Insulation is needed between the coils and the steel of a servomotor's stator, and between neighbouring coils.

- Stack: 60 mm long, twelve slots between parallel-sided teeth 12.5 mm wide.
- In each slot, measured from the motor's axis along either tooth: shoulders at 48.3 mm, floor at 63.5 mm. The mouth is 3.5 mm wide.
- Each slot holds one side of two coils, which may belong to different phases. They are needle-wound through the mouth, with the liners and end caps already in place, and leave a channel 2.5 mm wide between them.
- Supply: 600 V DC, switched.
- At each end of the stack a moulded cap sits on every tooth, between the liners of its two slots.
- Winding temperature up to 150 °C; the coils are impregnated with resin afterwards.
- Copper space is scarce.
- 24,000 a year.

One folded sheet does both jobs. It runs round the whole slot, and its two edges fold back at the mouth and stand up between the coils. So the wires are kept from the mouth, and two thicknesses part coils of different phases, with no separate wedge or divider.

The sheet is PET film faced with aramid paper: the film holds the voltage, and the paper takes heat and soaks up resin. It is 0.25 mm thick, since every tenth more is lost to copper. At this number it is cut from the reel with a steel-rule die and folded hot over a form, with 0.3 mm inside radius at the folds so that the film doesn't crack. The flaps are only creased at this stage, since folded in they would keep the needle from the teeth. They hang through the mouth into the bore while the coils are wound, where they take 0.5 mm of the needle's room, and are tucked in between the coils before the resin.

It is 67 mm long and stands 3.5 mm out of the stack at each end. That is the creepage path from wire to steel, and the end caps sit between these edges. The flaps stop just short of the slot's floor, so they don't buckle.

CAD program (build123d, mm):

```python
"""Slot liner. It lines the whole slot, and its two flaps are folded back between the coils: they keep the wires from the mouth and part the phases."""

import math
from build123d import *

SHEET, SHEETS = 0.5, 120
STACK = SHEET * SHEETS
TEETH = 12
TOOTH_W = 12.5
TOOTH_SHOULDER = 48.3
YOKE_AT = 63.5
LINER_T, LINER_R, LINER_OVER = 0.25, 0.3, 3.5  # slot liner: thickness, folds, creepage beyond each end of the stack
FORMER_PLAY = 0.1
NEEDLE_GAP = 1.3


def tan(degrees):
    return math.tan(math.radians(degrees))


def polar(r, degrees):
    return r * math.cos(math.radians(degrees)), r * math.sin(math.radians(degrees))


def level(z, way=1):
    """The plane at z whose normal points along +Z or -Z."""
    return Plane((0, 0, z), x_dir=(1, 0, 0), z_dir=(0, 0, way))


COIL_OUT = YOKE_AT - LINER_T - FORMER_PLAY


def coil_edge(x, gap=NEEDLE_GAP):
    """Half the coil's width at a distance x along the tooth."""
    return x * tan(180 / TEETH) - gap


def liner_line():
    """The liner's middle line in a slot that lies on +X: from one flap round the slot's wall to the other flap."""
    flap, low, high, side = NEEDLE_GAP - FORMER_PLAY - LINER_T / 2, TOOTH_SHOULDER + LINER_T / 2, YOKE_AT - LINER_T / 2, (TOOTH_W + LINER_T) / 2
    corners_on_tooth = [(COIL_OUT - 0.3, coil_edge(COIL_OUT - 0.3, flap)), (low, coil_edge(low, flap)), (low, side), (high, side), (high, coil_edge(high, 0))]
    half = [((p := complex(*corner) * complex(*polar(1, -180 / TEETH))).real, p.imag) for corner in corners_on_tooth]
    return half + [(x, -y) for x, y in half[-2::-1]]


with BuildPart() as liner:
    with BuildSketch(level(-LINER_OVER)):
        with BuildLine():
            FilletPolyline(*liner_line(), radius=LINER_R + LINER_T / 2)
        trace(line_width=LINER_T)
    extrude(amount=STACK + 2 * LINER_OVER)

result = liner.part
```
